Fifteen leads enter an electronics box through its rim, and their plugs are too big for a closed hole.
- The box's wall has three gaps, open at the top, each 50 wide, 8 deep and 5.5 thick.
- Each gap takes up to five leads of 3.4 diameter, 10 apart, the middle one at the gap's centre.
- A soft foam gasket, 3 thick and squeezed to 2.1, lies over the rim under the lid.
- Leads are laid in from above with their plugs on, and come out again for repairs.
- Keeps out drips and damp air inside a closed hull; no water pressure.
- 450 a year.

Since the leads come in from above, the filler has to be a comb, open at its top edge. I cut it from 4 mm EPDM, which stays soft and doesn't age in damp air. Laser cutting needs no mould and holds the narrow notches well enough.

The strip is 50 x 8 mm and fills the gap, with its top level with the rim. Each of the five notches is 3 mm wide for a 3.4 mm lead, so the rubber grips it all round the lower half. The notch is 3 mm deep with a round bottom, which leaves the lead about 0.2 to 0.4 mm proud of the rim. The foam gasket closes over that easily.

Below the notches 5 mm of rubber remain, so the comb stays in one piece when a lead is pulled out.

The part in FreeCAD (millimetres):

```python
"""Entry seal."""

import FreeCAD as App
import Part
from FreeCAD import Vector

ENTRY_SEAL = (50, 8, 4)
ENTRY_PITCH = 10
ENTRY_NOTCH = 3
NOTCHES = [ENTRY_PITCH * k for k in range(-2, 3)]


def make_entry_seal():
    """Its notches grip the leads, and the lid's gasket shuts them."""
    length, height, thick = ENTRY_SEAL
    radius = ENTRY_NOTCH / 2
    bottom = height - ENTRY_NOTCH

    start = Vector(-length / 2, height, 0)
    last = Vector(length / 2, height, 0)
    edges = Part.makePolygon([
        start,
        Vector(-length / 2, 0, 0),
        Vector(length / 2, 0, 0),
        last,
    ]).Edges
    for x in reversed(NOTCHES):
        right = Vector(x + radius, bottom + radius, 0)
        left = Vector(x - radius, bottom + radius, 0)
        edges += Part.makePolygon([last, Vector(x + radius, height, 0), right]).Edges
        edges.append(Part.Arc(right, Vector(x, bottom, 0), left).toShape())
        last = Vector(x - radius, height, 0)
        edges.append(Part.makeLine(left, last))
    edges.append(Part.makeLine(last, start))

    return Part.Face(Part.Wire(edges)).extrude(Vector(0, 0, thick))


result = make_entry_seal()
Part.show(result)
```
